- Turns the upper part of a small robot arm about its vertical axis, by belt. Depths are measured down from the flat underside of the rotating floor above.
- Belt: GT2, 2 mm pitch, 6 mm wide, 200 mm long, its middle 9.5 mm down. The 20-tooth pinion is 38.3 mm away and must turn 4.5 times as fast.
- The belt already hangs on the pinion when this part is lowered into it.
- Thrust bearing washer, 42 mm outside and 25 mm bore: top face 11 mm down. The fixed housing starts 14 mm down.
- A ground 6 mm bolt shank on the axis centres the part.
- The floor has four M3 screws on a 28 mm square, reaching 9 mm down.
- Loads: 1.02 N·m, 110 N axially, 0.85 N·m overturning. Indoors.
- 200 needed yearly.

A ratio of 4.5 to a 20-tooth pinion means 90 teeth. The body is 13 mm high, filling the space under the floor and leaving 1 mm above the fixed housing.

There are no flanges, and the teeth are chamfered at the lower face, so the belt slips on from below. The grooves have 0.08 mm of play for printing scatter.

A recess 2 mm deep takes the thrust washer, centred on a 24.7 mm spigot. On the washer, 110 N and the overturning press with at most 110 / 895 + 850 / 6360 = 0.26 MPa, which PLA bears without much creep. The part is printed top down, so the washer's seat is a clean top face and the teeth stand upright.

The bore is reamed to 6.05 mm for the ground shank. Thread-forming screws go into 2.5 mm holes. The 11 mm of print above the washer leaves their tips 2 mm short of it.

CAD program (CadQuery, mm):

```python
"""Base pulley.

z = 0 is its lower face, 13 below the floor's underside, and z points up. THRUST_Z and BASE_PULLEY_Z are heights above the table.
"""

from math import asin, atan2, cos, degrees, hypot, pi, radians, sin
import cadquery as cq

LEAD_IN = 0.4
M3_PILOT = 2.5  # for thread-forming screws DIN 7500
PRESS = SLIP = 0.05  # a reamed hole is so much under or over its steel part
THRUST_BORE = 25
THRUST_D = 42
THRUST_H = 11
BASE_BOLT_D = 6
PITCH, PITCH_LINE = 2, 0.254
PULLEY_TEETH = 90
PULLEY_R = PULLEY_TEETH * PITCH / (2 * pi)
TOOTH_R, TOOTH_H, TOOTH_FLANK, TOOTH_ROOT = 0.555, 0.75, 13, 0.15  # 2GT, 1.49 across its root fillets; straight flanks
PRINTED_PLAY = 0.08
TOOTH_CHAMFER = 0.5
THRUST_Z = 46
BASE_PULLEY_Z = 55
BASE_PULLEY_H = 13
FLOOR_SCREWS = 28  # square


def polar(radius, angle, about=(0, 0)):
    return about[0] + radius * cos(radians(angle)), about[1] + radius * sin(radians(angle))


def through_bore(diameter, depth):
    """The tool for a bolt's or a bearing's bore: down from z = 0, with a lead-in at each mouth."""
    r = diameter / 2
    return (
        cq.Workplane("XZ")
        .polyline([(0, 0), (r + LEAD_IN, 0), (r, -LEAD_IN), (r, LEAD_IN - depth), (r + LEAD_IN, -depth), (0, -depth)])
        .close()
        .revolve(360, (0, 0, 0), (0, 1, 0))
    )


def toothed(teeth, play):
    """The outline of a GT2 wheel, with a groove on +x. The grooves' mouths are rounded for the belt's root fillets."""
    tip = teeth * PITCH / (2 * pi) - PITCH_LINE
    centre, radius = (tip + TOOTH_R - TOOTH_H, 0), TOOTH_R + play

    # the mouth's rounding touches both the straight flank and the tip circle
    mouth = TOOTH_FLANK + degrees(
        asin((radius + TOOTH_ROOT - centre[0] * sin(radians(TOOTH_FLANK))) / (tip - TOOTH_ROOT))
    )
    rounding = polar(tip - TOOTH_ROOT, mouth)
    flank = TOOTH_FLANK - 90
    upper = [
        polar(radius, 90 + TOOTH_FLANK, centre),
        polar(TOOTH_ROOT, flank, rounding),
        polar(TOOTH_ROOT, (flank + mouth) / 2, rounding),
        polar(tip, mouth),
    ]
    lower = [(x, -y) for x, y in reversed(upper)]
    land = [polar(tip, 180 / teeth), polar(tip, 360 / teeth - mouth)]
    points = [*lower, polar(radius, 180, centre), *upper, *land]

    wheel = cq.Workplane("XY").moveTo(*points[0])
    for k in range(teeth):
        p = [polar(hypot(x, y), degrees(atan2(y, x)) + 360 * k / teeth) for x, y in points]
        wheel = (
            wheel.threePointArc(p[1], p[2])
            .lineTo(*p[3])
            .threePointArc(p[4], p[5])
            .lineTo(*p[6])
            .threePointArc(p[7], p[8])
            .threePointArc(p[9], p[10])
        )
    return wheel.close()


sunk = THRUST_Z + THRUST_H - BASE_PULLEY_Z

# groove for the 51105's shaft washer
spigot, rim = THRUST_BORE / 2 - 0.15, THRUST_D / 2 + 0.5
groove = (
    cq.Workplane("XZ")
    .polyline([(spigot - LEAD_IN, 0), (rim, 0), (rim, sunk), (spigot, sunk), (spigot, LEAD_IN)])
    .close()
    .revolve(360, (0, 0, 0), (0, 1, 0))
)

pulley = (
    cq.Workplane("XY")
    .circle(PULLEY_R)
    .extrude(BASE_PULLEY_H)
    .faces("<Z")
    .edges()
    .chamfer(TOOTH_CHAMFER + PITCH_LINE)
    .cut(groove)
    .cut(through_bore(BASE_BOLT_D + SLIP, BASE_PULLEY_H).translate((0, 0, BASE_PULLEY_H)))
    .faces(">Z")
    .workplane(origin=(0, 0, BASE_PULLEY_H))
    .rarray(FLOOR_SCREWS, FLOOR_SCREWS, 2, 2)
    .hole(M3_PILOT)
    .intersect(toothed(PULLEY_TEETH, PRINTED_PLAY).extrude(BASE_PULLEY_H))
)

result = pulley
```
